Please design the last gear of the reduction that gives a microscope its fine focus. It sits on the end of the hollow focus shaft and turns it.

Measured outward from the instrument's middle, the brass shaft has a shoulder at 53.3. Beyond it the end is 9 mm in diameter and 3.2 mm long, with a flat 3.8 mm from the axis and a 5.5 mm bore. A fixed bush ends at 53.0, and the next gear on the same axis starts at 56.7.

The driving pinion has 12 teeth of module 0.5, 20 degrees, with a profile shift of +0.3. Its axis is 14.5 mm away, and its teeth run from 53.2 to 56.8. This stage must reduce by 46 to 12.

Coarse turning passes through the same mesh, so a student who forces the knob against a stop puts 1 N m on this gear. It must survive that. The teeth are greased. 3,000 a year.

Forty-six teeth of module 0.5 give a pitch radius of 11.5 mm. A forced 1 N m then means 1000 / 11.5 = 87 N on one tooth. The shaft's end allows a width of 3.2 mm, so the root sees about 87 / (3.2 x 0.5 x 0.3) = 180 MPa. That rules out plastic; I use 42CrMo4 steel.

It is metal injection moulded and blackened. Teeth and D-shaped bore come out of one die, and at 3,000 a year that saves hobbing and broaching a small wheel.

The pinion's +0.3 shift is answered by -0.3 here, which keeps the centres at 14.5 mm. The wheel is 23.7 mm across the tips. A backlash allowance of 0.08 mm keeps sintered teeth from binding.

The bore is 0.1 mm larger than the shaft, and its flat has 0.05 mm of play, so the wheel slides on up to the shoulder. Retaining compound fills the play and holds the wheel against the shoulder. At 1 N m it carries about 3 MPa in shear, even without help from the flat.

CAD program (FreeCAD, mm):

```python
"""Main wheel. z = 0 is the face against the shaft's shoulder, 53.3 from the instrument's middle; z points outward."""

import FreeCAD as App
import Part
from FreeCAD import Vector
from math import acos, cos, degrees, pi, radians, sin, tan

MODULE, PRESSURE = 0.5, radians(20)  # as on the driving pinion
PLAY = 0.05


def polar(r, angle):
    return Vector(r * cos(radians(angle)), r * sin(radians(angle)), 0)


def flatted(d, flat, z0, z1):
    """The seat for a shaft's end with one flat, toward +x; a thick one is drafted up to its last 3 mm."""
    grip = z1 - 3 if d > 4 else z0 + 0.3
    wider = 0.01 * (grip - z0)
    cone = Part.makeCone(d / 2 + wider, d / 2, grip - z0, Vector(0, 0, z0))
    seat = cone.fuse(Part.makeCylinder(d / 2, z1 - grip, Vector(0, 0, grip)))
    points = [(flat + wider, z0), (d, z0), (d, z1), (flat, z1), (flat, grip), (flat + wider, z0)]
    section = Part.Face(Part.makePolygon([Vector(x, -d, z) for x, z in points]))
    return seat.cut(section.extrude(Vector(0, 2 * d, 0)))


def gear(teeth, shift=0.0, backlash=0.05):
    """An involute spur gear's face, with a tooth on +x."""
    pitch = MODULE * teeth / 2
    radii = pitch - (1.25 - shift) * MODULE, pitch, pitch + (1 + shift) * MODULE

    def involute(r):
        a = acos(min(pitch * cos(PRESSURE) / r, 1))
        return tan(a) - a

    half = [degrees((pi / 2 + 2 * shift * tan(PRESSURE) - backlash / MODULE) / teeth + involute(pitch) - involute(r)) for r in radii]
    edges = []
    for k in range(teeth):
        rise, fall = [[polar(r, k * 360 / teeth + way * h) for r, h in zip(radii, half)] for way in (-1, 1)]
        edges += [Part.Arc(*rise).toShape(),
                  Part.LineSegment(rise[2], fall[2]).toShape(),
                  Part.Arc(*fall[::-1]).toShape(),
                  Part.LineSegment(fall[0], polar(radii[0], (k + 1) * 360 / teeth - half[0])).toShape()]
    return Part.Face(Part.Wire(edges))


LARGE = 46
SHIFT = 0.3
GEAR_W = 3.2
PINION_FLAT = 3.8

wheel = gear(LARGE, shift=-SHIFT, backlash=0.08).extrude(Vector(0, 0, GEAR_W))
wheel = wheel.cut(flatted(9 + 2 * PLAY, PINION_FLAT + PLAY, 0, GEAR_W))  # the flat drives; retaining compound fills the play

result = wheel
Part.show(result)
```
